- Job: the rotating housing of a direct-drive wheel motor. It carries tyre and magnets and turns on a fixed axle.
- Datum: the tyre's mid-plane, outboard positive, in mm along the axis.
- Tyre: bore 118 from -19 to 19, opening to 125 beyond; bonded on from inboard.
- Magnet ring: 101.94 outside, from -10 to 14; bonded in from inboard.
- Outboard bearing: 6002 (15 × 32 × 9), from 17 to 26. Its outer ring turns, while the load on it keeps its direction.
- Windings inside: 83 across, reaching to 16.
- Inboard cover: spigot 101.96 across and 2 long, seated at -19; flange 4 thick, with six M4 × 12 screws on a 110 circle.
- During assembly a rod screwed into the axle's end must pass out through the outboard side. A plug for a 26 hole closes it.
- Load: 190 N on the wheel, 10 N m peak torque. Indoor floors.
- 300 a year.

The magnets must run true to the bearing, so both seats should be bored in one chucking. That makes this a turned part, in 6061-T6 aluminium, anodised with the seats masked.

- The body is 118 outside and 102 inside. The 8 mm wall leaves 2 mm on each side of the M4 threads on the 110 circle. They are 10 deep, for 8 of screw.
- The bore steps down to 96 at 14, so the magnet ring stops against a shoulder.
- A 124 flange, 4 thick, locates the tyre on its outboard side.
- The end wall starts at 17, which clears the windings by 1 mm, and is 6 thick.
- The bearing seat is 31.98, tight because the outer ring turns. It lies in a 42 mm nose.
- A 4 mm lip with a 26 bore holds the bearing. The guide rod passes through that bore, and a worn bearing can be pushed out through it.

The part in CadQuery (millimetres):

```python
"""Hub. Its nose is open, under a plug: the stator's guide rod passes there, and a worn bearing is pushed out."""

import cadquery as cq

HUB_D, HUB_HALF, FLANGE_D, FLANGE_T, FLANGE_CHAMFER, NOSE_D = 118, 19, 124, 4, 0.5, 42
HUB_BORE, HUB_STEP, ROOM_HALF, HUB_PCD, HUB_SCREWS = 102, 96, 17, 110, 6
BEARING_D = 32
BEARING_W = 9
BEARING_RELIEF = 26
BEARING_END, BEARING_SEAT = ROOM_HALF + BEARING_W, BEARING_D - 0.02  # N7, as the outer ring turns
HUB_NOSE = BEARING_END + 4
STACK_Z = -8
STACK_L = 20


def turned(outline):
    """A round piece about z, from its half section (radius, z)."""
    return cq.Workplane("XZ").polyline(outline).close().revolve(360, (0, 0, 0), (0, 1, 0))


HUB_FACE = HUB_HALF + FLANGE_T
RING_Z, RING_L = STACK_Z - 2, STACK_L + 4
HUB_OUTSIDE = [(HUB_D / 2 - 0.5, -HUB_HALF), (HUB_D / 2, 0.5 - HUB_HALF), (HUB_D / 2, HUB_HALF), (FLANGE_D / 2, HUB_HALF), (FLANGE_D / 2, HUB_FACE - FLANGE_CHAMFER)]
HUB_FRONT = [HUB_OUTSIDE[-1], (FLANGE_D / 2 - FLANGE_CHAMFER, HUB_FACE), (NOSE_D / 2 + 3, HUB_FACE), (NOSE_D / 2, HUB_FACE + 3), (NOSE_D / 2, HUB_NOSE - 1), (NOSE_D / 2 - 1, HUB_NOSE)]
HUB_INSIDE = [(HUB_BORE / 2 + 0.5, -HUB_HALF), (HUB_BORE / 2, 0.5 - HUB_HALF), (HUB_BORE / 2, RING_Z + RING_L), (HUB_STEP / 2, RING_Z + RING_L), (HUB_STEP / 2, ROOM_HALF),
              (BEARING_SEAT / 2 + 0.5, ROOM_HALF), (BEARING_SEAT / 2, ROOM_HALF + 0.5), (BEARING_SEAT / 2, BEARING_END), (BEARING_RELIEF / 2, BEARING_END)]
HUB_THREAD = 10

hub = turned([*HUB_OUTSIDE, *HUB_FRONT[1:], (BEARING_RELIEF / 2, HUB_NOSE), *HUB_INSIDE[::-1]])
screws = cq.Workplane("XY", origin=(0, 0, -HUB_HALF)).polarArray(HUB_PCD / 2, 0, 360, HUB_SCREWS)
hub = hub.cut(screws.circle(2).extrude(HUB_THREAD))  # M4
screws = cq.Workplane("XY", origin=(0, 0, -HUB_HALF)).polarArray(HUB_PCD / 2, 0, 360, HUB_SCREWS)
hub = hub.cut(screws.circle(1.65).extrude(HUB_THREAD + 3))

result = hub
```
